To set a robot joint to zero, a gauge cartridge on one side of the joint drops its sprung pin into a small notch on the other side, and this holder carries the cartridge out over the joint. The cartridge screws in with an M8 × 1 stud 9 mm long; from its axis, the holder's seat offers two M5 threads at 50 and 62 mm, in a flat pad 24 mm wide that ends at 72 mm. Three joints of each robot use the same holder, which makes 1,200 a year, and it sees coolant and the force of a hand, but no working load.

A plain bar reaches from the pad to the cartridge, so the holder is milled from 6061 flat bar in two set-ups and painted. It is 79 mm long, 18 mm wide and 10 mm thick. The thickness gives the M8 × 1 thread its full 9 mm of stud, and the width leaves 3.4 mm beside the screws' countersinks.

The two M5 screws are countersunk because their cones centre the holder, which plain clearance holes would not. That matters here: the screws stand only 12 mm apart and the gauge is 50 mm beyond them, so sideways play at the screws grows about ninefold at the pin. After a holder has been taken off, the joint's zero should be checked again.

The corners are rounded by 3 mm.

The model, in FreeCAD:

```python
"""Gauge holder."""

import FreeCAD as App
import Part
from FreeCAD import Vector

CLEAR = {3: 3.4, 4: 4.5, 5: 5.5, 6: 6.6, 8: 9, 10: 11, 12: 13.5, 16: 17.5, 20: 22}  # ISO 273 medium


def oblong(u0, u1, v0, v1, height, r):
    box = Part.makeBox(u1 - u0, v1 - v0, height, Vector(u0, v0, 0))
    return box.makeFillet(r, [e for e in box.Edges if e.BoundBox.ZLength > height / 2])


CENTRE = [(0, 0)]
GAUGE_M = 8
HOLDER_T = 10
HOLDER_SPOTS = [(50, 0), (62, 0)]


def hole_shape(d, depth, sink=0):
    """A hole down from the origin. sink: a countersink's diameter."""
    r = d / 2
    if not sink:
        return Part.makeCylinder(r, depth, Vector(0, 0, -depth))
    sink_depth = sink / 2 - r
    shank = Part.makeCylinder(r, depth - sink_depth, Vector(0, 0, -depth))
    return shank.fuse(Part.makeCone(r, sink / 2, sink_depth, Vector(0, 0, -sink_depth)))


def drill(part, spots, shape):
    for x, y in spots:
        part = part.cut(shape.translated(Vector(x, y, HOLDER_T)))
    return part


holder = oblong(-10, 69, -9, 9, HOLDER_T, 3)
holder = drill(holder, CENTRE, hole_shape(GAUGE_M, HOLDER_T))
holder = drill(holder, HOLDER_SPOTS, hole_shape(CLEAR[5], HOLDER_T, sink=11.2))

result = holder.removeSplitter()
Part.show(result)
```
